Two of these go in each damper, 200,000 a year, both clamped with 8 kN on a 6 mm spigot.

**First place.** One face lies against the rod's 7.95 mm shoulder, the other on a spacer 8 mm across and 0.3 mm thick. Beyond the spacer are thin valve discs, 17 mm across, which bend toward the plate. It must catch them flat, right to their edge. At full extension a hard ring, 8.3 mm inside and 16 mm outside, presses on the shoulder side with 3,600 N.

**Second place.** It lies between an M6 nut and a 9 mm sleeve, and seats a spring of 9.5 mm inside and 13.5 mm outside, at 170 N.

Oil has to flow past the edge, inside a skirt of 19.8 mm bore. The spigot has room for plates up to 3.5 mm thick.

The first place decides the size. The ring presses at a mean radius of 6.3 mm while the spacer supports at about 3.55 mm, so the plate bends over the spacer. Across a diameter the moment is 3,600 × 2.75 / π, about 3,150 N·mm. With 10.8 mm of width and 3 mm of thickness, the mean stress is 195 MPa. At 2 mm it would be 438 MPa, past the 355 MPa yield of S355.

The outside is 17 mm, the same as the discs, so their edges land on it, and 1.4 mm remains all round for the oil. The 6.2 mm bore slips over the spigot. That also suits the nut end, where the loads are lighter, so one blank serves both places.

It is blanked from S355 sheet and tumbled. A burr would hold the stack apart or mark a disc.

CAD program (FreeCAD, mm):

```python
"""Stop plate."""

import FreeCAD as App
import Part
from FreeCAD import Vector

STACK_BORE, DISC_D, STOP_T = 6.2, 17, 3

d = DISC_D
bore = STACK_BORE
length = STOP_T

disc = Part.makeCylinder(d / 2, length)
hole = Part.makeCylinder(bore / 2, length + 2, Vector(0, 0, -1))

result = disc.cut(hole)
Part.show(result)
```
